Four small gearboxes in a robot vacuum (two wheels, roller, side brush) share one first reduction gear. Depths are from its lower end.

- It turns on a fixed 2 mm steel pin, between shoulders 9.3 mm apart.
- Driven by a nylon motor pinion: module 0.5, 12 teeth, shifted out by 0.3, centre distance 14.0, depth 0 to 4.5.
- Drives a module 0.6 wheel, shifted in by 0.3: 48 teeth at 18.0 mm, 50 at 18.6 or 34 at 13.8. The deepest-reaching one starts at 4.5. These wheels are nylon, except the brush's, which is acetal.
- Walls leave a radius of 12 mm. The 34-tooth wheel's hub, 4.2 mm across, runs beside this gear from depth 0 to 4.5.
- Worst torque: 0.051 N m, when the roller jams. Top speed: 2,800 rpm.
- It should run quietly, with grease for life.
- 120,000 a year.

The centre distances fix the teeth: 44 at module 0.5 to meet the motor, and 12 at module 0.6 to drive the next wheel. Both sit on one moulding, so no joint has to carry torque.

The small teeth are the weak place. At 3.6 mm radius, 0.051 N m gives 14 N. Over 4.5 mm of face that is 14 / (4.5 × 0.6 × 0.3) = 17 MPa, which acetal bears in a short jam. Acetal also runs well on nylon. The brush's pair is acetal on acetal, the poorer match, but lightly loaded.

The large wheel is 3.5 mm thick and so stays 1 mm clear of the driven wheel's teeth. It is shifted in by 0.3 to suit the pinion. Its tips, at 11.35 mm radius, pass the 34-tooth wheel's hub with 13.8 − 11.35 − 2.1 = 0.35 mm to spare, the closest gap round it.

A recess leaves a 2 mm web, so rim and hub cool alike and the wheel stays round. The gate sits on a post in that recess, 0.4 mm below the face, where its stub can't rub. The 2.08 mm bore turns freely on the pin.

The model, in FreeCAD:

```python
"""First gear."""

import math
import FreeCAD as App
import Part
from FreeCAD import Vector

DRAFT = 0.6


def toward(distance, angle):
    return Vector(distance * math.cos(math.radians(angle)), distance * math.sin(math.radians(angle)), 0)


def arc(points):
    return Part.Arc(*points).toShape()


def line(start, end):
    return Part.LineSegment(start, end).toShape()


FINE, COARSE, SHIFT, BACKLASH = 0.5, 0.6, 0.3, 0.12  # modules; pinions are shifted out, wheels in
PINION_TEETH = 12
FIRST_TEETH = 44
GEARS_LONG = 9
GEAR_PIN = 2
THIN_FACE = 3.5
WEB, GATE_SUNK, GATE_POST = 2, 0.4, 2.2  # a wheel's web; the depth of a gate under the running face, and the post that takes it


def tip_radius(module, teeth, shift=-SHIFT):
    return module * (teeth / 2 + 1 + shift)


def gear(module, teeth, shift):
    """Involute teeth at 20 degrees, the first one on +x."""
    pitch, angle = module * teeth / 2, math.radians(20)
    base, root, tip = pitch * math.cos(angle), pitch - module * (1.25 - shift), tip_radius(module, teeth, shift)
    involute = lambda r: math.tan(math.acos(base / r)) - math.acos(base / r)
    thickness = module * (math.pi / 2 + 2 * shift * math.tan(angle)) - BACKLASH / 2
    half = lambda r: math.degrees(thickness / 2 / pitch + involute(pitch) - involute(max(r, base)))
    foot, edges = max(root, base), []
    flank = [foot, foot + 0.4 * (tip - foot), tip]
    for k in range(teeth):
        middle = k * 360 / teeth
        up = [toward(r, middle - half(r)) for r in flank]
        down = [toward(r, middle + half(r)) for r in flank[::-1]]
        start, end, after = [toward(root, middle + a) for a in (-half(root), half(root), 360 / teeth - half(root))]
        if root < base:
            edges.append(line(start, up[0]))
        edges += [arc(up), line(up[-1], down[0]), arc(down)]
        if root < base:
            edges.append(line(down[-1], end))
        edges.append(line(end, after))
    return Part.Face(Part.Wire(edges))


def web_gate(module, teeth):
    return Vector(module * teeth / 4, 0, GATE_SUNK)


def web(wheel, module, teeth, face, hub=4.6):
    """Cores a wheel out between hub and rim, from its underside, and leaves a post for the gate."""
    rim = module * (teeth / 2 - 1.25 - SHIFT) - 1.6
    bottom, depth = Vector(0, 0, -1), face - WEB + 1
    core = Part.makeCone(rim, rim - 0.3, depth, bottom).cut(Part.makeCone(hub, hub + 0.3, depth, bottom))
    height = face - WEB / 2 - GATE_SUNK
    post = Part.makeCone(GATE_POST / 2, GATE_POST / 2 + height * math.tan(math.radians(DRAFT)), height, web_gate(module, teeth))
    return wheel.cut(core).fuse(post).removeSplitter()


module = FINE
teeth = FIRST_TEETH

wheel = gear(module, teeth, -SHIFT).extrude(Vector(0, 0, THIN_FACE))
wheel = web(wheel, module, teeth, THIN_FACE, 2.6)

pinion = gear(COARSE, PINION_TEETH, SHIFT).extrude(Vector(0, 0, GEARS_LONG - THIN_FACE))
pinion.translate(Vector(0, 0, THIN_FACE))
wheel = wheel.fuse(pinion).removeSplitter()

wheel = wheel.cut(Part.makeCylinder((GEAR_PIN + 0.08) / 2, GEARS_LONG)).removeSplitter()

result = wheel
Part.show(result)
```
